Two of these stand in the rear of a robot's base, left and right of the battery. They carry the deck and guide the battery as it slides in from behind. 200 a year, ideally one part for both sides.

Datum: top of the chassis plate, z = 0; y to the rear from the wheel axle; x from the middle.
- Battery: 260 mm wide, 108 mm high, 9.5 kg, from y = 78 to 258.
- Deck: underside at z = 112. M8 screws come through chassis and deck at x = 141, y = 142 and 275, and reach 10 mm in. One of the hood's M4 screws also comes through the deck, at x = 152, y = 185, and ends level with its underside.
- Rear face at y = 286: a battery strap with an M5 screw at z = 35, and on one side a connector with M4 screws at z = 56 and 94, all at x = 141.
- Outside x = 170 there are sensors.

Count on 1,000 N from the deck on each. Weight low in the rear is welcome, since it steadies the robot.

Because weight helps here, I use solid plate where a folded bracket would also have carried the load. The wall is cut by laser from 20 mm S235, then drilled, tapped and powder-coated. It weighs about 2.6 kg.

It stands on edge, 158 mm long and 112 mm high. The 20 mm thickness leaves 6 mm of steel on each side of the M8 threads in its edges. The threads are 13 mm deep for screws that reach 10 mm. The inner face lies at x = 131, so the battery slides past with 1 mm a side.

All threads lie on the plate's middle plane, and both walls get the connector's two holes. One part therefore fits left and right.

A notch, 98 mm long and 12 mm deep, in the upper edge lets air pass and leaves room for screw tips under the deck. The deck still rests on both ends, right at the screws. The 1,000 N are of no concern to this section.

The model, in FreeCAD:

```python
"""Side wall. Carries the deck's rear and guides the battery; air and screw tips have room in its notch.
Here z counts from the floor, with the chassis' top at 130, and x from the plate's own middle."""

import FreeCAD as App
import Part
from FreeCAD import Vector

PITCH = {2: 0.4, 2.5: 0.45, 3: 0.5, 4: 0.7, 5: 0.8, 6: 1, 8: 1.25, 12: 1.75}
DECK_Z = 242
CHASSIS_Z = 105
CHASSIS_T = 25
WALL_T, WALL_Y, WALL_SCREWS = 20, (128, 286), (142, 275)  # beside the battery
STRAP_Z = 165
SKIRT_SOCKET_Z = 205
UNITS = {"Skirt socket": (20, 28, 9)}
EAR = 10
UP = Vector(0, 0, 1)
DOWN = Vector(0, 0, -1)
BACK = Vector(0, 1, 0)


def tapped(shape, places, m, depth):
    """Blind thread, with the tap drill's run-out and point below it."""
    core, end = m - PITCH[m], depth + 2 * PITCH[m]
    for point, out in places:
        into = out * -1
        thread = Part.makeCylinder(m / 2, depth, point, into)
        drill = Part.makeCylinder(core / 2, end - depth, point + into * depth, into)
        tip = Part.makeCone(core / 2, 0, 0.3 * core, point + into * end, into)
        shape = shape.cut(thread.multiFuse([drill, tip]))
    return shape


def ear_places(unit):
    """The two screws of a bought box, along its length from its middle."""
    reach = (UNITS[unit][1] + EAR) / 2
    return [reach, -reach]


CHASSIS_TOP = CHASSIS_Z + CHASSIS_T

front, rear = WALL_Y
wall = Part.makeBox(WALL_T, rear - front, DECK_Z - CHASSIS_TOP, Vector(-WALL_T / 2, front, CHASSIS_TOP))

notch = Part.makeBox(WALL_T, rear - front - 60, 24, Vector(-WALL_T / 2, front + 30, DECK_Z - 12))
notch = notch.makeFillet(6, [e for e in notch.Edges if e.BoundBox.XLength > WALL_T / 2 and abs(e.CenterOfMass.x) < 0.01
                             and e.BoundBox.YLength < 1 and e.BoundBox.ZLength < 1])
wall = wall.cut(notch)

wall = tapped(wall, [(Vector(0, y, z), out) for y in WALL_SCREWS for z, out in ((DECK_Z, UP), (CHASSIS_TOP, DOWN))], 8, 13)
wall = tapped(wall, [(Vector(0, rear, STRAP_Z), BACK)], 5, 8)
wall = tapped(wall, [(Vector(0, rear, SKIRT_SOCKET_Z + v), BACK) for v in ear_places("Skirt socket")], 4, 5)

result = wall.removeSplitter()
Part.show(result)
```
